Operators want to watch the robot arm of a packing machine through its upper front and rear bays. This panel fills such a bay and carries a clear pane.

- The bay between posts and rails is 1,550 x 600 mm. Welded frames vary, so the panel needs play all round.
- The rails above and below have M5 threads at the middle and 560 mm to each side, 15 mm behind the frame's outer face.
- The panel's face is flush with the frame.
- An upright and two sloping braces cross the bay behind the panel, from 27 mm behind the frame's outer face.
- View: at least 900 x 300 mm.
- The pane is 5 mm thick, and must come off from inside only.
- People lean on it and wipe it down, so no sharp edges.
- 80 a year, in a light colour.

A flat sheet of this size would drum and bend when leaned on. I fold it into a shallow tray: 2 mm DC01, 1,546 x 596 mm, with 25 mm flanges on all four sides. That leaves 2 mm of play at each edge, to be shimmed at the screws.

The flanges also do the fastening. Three 7 mm holes in the top one and three in the bottom one, 15 mm behind the face, lie opposite the rails' threads, so no screw shows outside. The usual 5.5 mm would leave an M5 screw only 0.25 mm each way, too little for two rails that are welded in separately. 7 mm gives 1 mm each way, with 15 mm washers under the screw heads.

The window is 1,165 x 395 mm with round ends, which leave no corners to crack or collect dirt. Six 5 mm holes round it take press-in studs for the pane, with their nuts inside. The flanges end 2 mm short of the braces, so the 5 mm pane can't be lifted out between them. To change it, the panel is unscrewed from inside and drawn outward with its pane. Laser cutting and folding need no tooling. Cut edges are broken by 0.3 mm before powder coating.

CAD program (CadQuery, mm):

```python
"""Window panel."""

import math

import cadquery as cq

WIDTH = 1750
HEIGHT = 2400
TUBE = 100
MID_Z = 1600
TOP_Z = HEIGHT - TUBE
BAY_X = WIDTH - 2 * TUBE
BAY_Z = TOP_Z - MID_Z - TUBE
SHEET, FLANGE, GAP = 2, 25, 2
EDGE_BREAK = 0.3  # on the cut edges that a hand meets, of pieces too large to tumble
PANEL_HIGH, PANEL_WINDOW, PANEL_SCREW_IN = BAY_Z - 2 * GAP, (1165, 395), 15
PANEL_SCREWS = (-560, 0, 560)
PANE_LAP = 30
STUD_IN = 15
PANEL_HOLE = 7  # M5 with 1 of play each way, as the rails are welded in separately; 15 mm washers go under the heads


def flange(length, y, t, high, wider):
    """A flange folded up from the sheet's edge at y, at an inside radius of t."""
    c = math.sqrt(0.5)
    bend = (
        cq.Workplane("YZ", origin=(-length / 2, 0, 0))
        .moveTo(y, 0)
        .threePointArc((y + 2 * t * c, 2 * t * (1 - c)), (y + 2 * t, 2 * t))
        .lineTo(y + t, 2 * t)
        .threePointArc((y + t * c, t * (2 - c)), (y, t))
        .close()
        .extrude(length)
    )
    wall = (
        cq.Workplane("XY")
        .box(length + 2 * wider, t, high - 2 * t, centered=(True, False, False))
        .translate((0, y + t, 2 * t))
    )
    return bend.union(wall)


def tray(w, h, high, t=SHEET):
    """A panel with its face on z = 0 and four flanges, whose corners nearly close."""
    x, y = w / 2 - 2 * t, h / 2 - 2 * t
    body = cq.Workplane("XY").box(2 * x, 2 * y, t, centered=(True, True, False))
    long_side = flange(2 * x, y, t, high, t - 0.3)
    short_side = flange(2 * y, x, t, high, t - 0.3)
    for side, angle in ((long_side, 0), (short_side, 90), (long_side, 180), (short_side, 270)):
        body = body.union(side.rotate((0, 0, 0), (0, 0, 1), angle))
    return body


def pane_studs(size):
    x, y = (s / 2 + PANE_LAP - STUD_IN for s in size)
    return [(a, b) for a in (-x, 0, x) for b in (-y, y)]


screw_holes = (
    cq.Workplane("XZ")
    .pushPoints([(x, PANEL_SCREW_IN) for x in PANEL_SCREWS])
    .circle(PANEL_HOLE / 2)
    .extrude(PANEL_HIGH, both=True)
)
# A round-ended opening.
window = cq.Workplane("XY").slot2D(*PANEL_WINDOW).extrude(SHEET)
stud_holes = cq.Workplane("XY").pushPoints(pane_studs(PANEL_WINDOW)).circle(5 / 2).extrude(SHEET)

part = tray(BAY_X - 2 * GAP, PANEL_HIGH, FLANGE).cut(screw_holes).cut(window).cut(stud_holes)

# Breaks the cut edges of the flanges and the window, but for round holes and the tray's closed corners.
x, y = PANEL_WINDOW[0] / 2 + 1, PANEL_WINDOW[1] / 2 + 1
window_edges = part.edges(cq.selectors.BoxSelector((-x, -y, -1), (x, y, SHEET + 1), boundingbox=True))
result = (
    part.edges(">Z or |Z")
    .add(window_edges)
    .filter(lambda e: e.Length() > 2 * SHEET)
    .chamfer(EDGE_BREAK)
)
```
